The hollow elbow housing of a robot arm is open at its head, where a wall 3.5 mm thick leaves a mouth of 105 × 113 mm, its corners rounded to 11 mm, inside an outline of 112 × 120 with 26 mm cut off the corners. An adapter is wanted from this rim to an eight-sided cap, whose seat lies 44 mm further out on the same axis: 106 mm across flats, corners cut by 24, held by 2.9 × 13 tapping screws that pass through 5 mm of cap at 37 mm either way from the middle. It carries only the cap and knocks, keeps dust out, stays on for good, and should leave the way in as wide as it can; six a year.

The piece changes from an oblong outline to a regular one, with thin walls throughout. Sintered PA12 makes that in one step, and both ends are open for the powder. It is bonded in, since it never has to come off.

A tube 106 mm across flats with 2.5 mm walls matches the cap and leaves 101 mm clear inside from flat to flat. At the housing it ends in a flange, also 2.5 mm thick, that covers the whole rim. Behind the flange a spigot enters the mouth by 4 mm with 0.2 mm of play all round: it centres the neck and gives the adhesive a second face. Its wall is thinnest, 1.8 mm, on the long sides.

For the screws, four bosses of 9 mm grow out of the corner walls, 14 mm long. They narrow the way in to 95.6 mm from corner to corner. Their 2.3 mm core holes are 11 deep, so a screw with 8 mm of reach never bottoms.

The model, in build123d:

```python
"""Crown neck. Is bonded into an elbow housing's head, and carries the crown cap.

Its axis runs along X at y = 0, z = -112; the housing's rim lies at x = -62, and the cap's seat at x = -106.
"""

import math
from build123d import *

BOOM_CHAMFER = 24
ELBOW_Z = -112
ELBOW_W = 120
ELBOW_H = 112
ELBOW_HEAD = -62
ELBOW_CROWN = -106
ELBOW_FACET = 26
ELBOW_WALL = 3.5
NECK_WALL = 2.5
NECK_LAP = 4
CROWN_AF = 106
CROWN_SCREW = 37
DOWN = (Align.CENTER, Align.CENTER, Align.MAX)


def frame(origin, z, x):
    return Plane(origin=origin, x_dir=x, z_dir=z).location


def octagon(plane, flats, cut, radius=0):
    with BuildSketch(plane) as outline:
        Rectangle(flats, flats)
        chamfer(outline.vertices(), cut)
        if radius:
            fillet(outline.vertices(), radius)
    return outline.sketch


def lifted(at, z):
    return at * Pos(0, 0, z)


def moved(at, places, lift=0):
    return [at * p * Pos(0, 0, lift) for p in places]


def holes(places, d, depth):
    with Locations(*moved(Pos(), places, 0.2)):
        Cylinder(d / 2, depth + 0.2, align=DOWN, mode=Mode.SUBTRACT)


CROWN = frame((ELBOW_CROWN, 0, ELBOW_Z), (-1, 0, 0), (0, 0, 1))
CROWN_SCREWS = [Pos(x, y) for x in (-CROWN_SCREW, CROWN_SCREW) for y in (-CROWN_SCREW, CROWN_SCREW)]


def elbow_mouth(inset, radius=11):
    """The outline of an elbow housing's head, inset."""
    with BuildSketch(Plane(lifted(CROWN, ELBOW_CROWN - ELBOW_HEAD)), mode=Mode.PRIVATE) as mouth:
        Rectangle(ELBOW_H - 2 * inset, ELBOW_W - 2 * inset)
        chamfer(mouth.vertices(), ELBOW_FACET - inset * (2 - math.sqrt(2)))
        if radius:
            fillet(mouth.vertices(), radius)
    return mouth.sketch


length, inside = ELBOW_HEAD - ELBOW_CROWN, octagon(Plane(CROWN), CROWN_AF - 2 * NECK_WALL, BOOM_CHAMFER - NECK_WALL * (2 - math.sqrt(2)))
with BuildPart() as neck:
    extrude(octagon(Plane(CROWN), CROWN_AF, BOOM_CHAMFER), -length)
    extrude(elbow_mouth(0, 0), NECK_WALL)
    extrude(elbow_mouth(ELBOW_WALL + 0.2), -NECK_LAP)
    extrude(inside, -length - NECK_LAP, mode=Mode.SUBTRACT)
    with Locations(*moved(CROWN, CROWN_SCREWS)):
        Cylinder(4.5, 14, align=DOWN)
    holes(moved(CROWN, CROWN_SCREWS), 2.3, 11)

result = neck.part
```
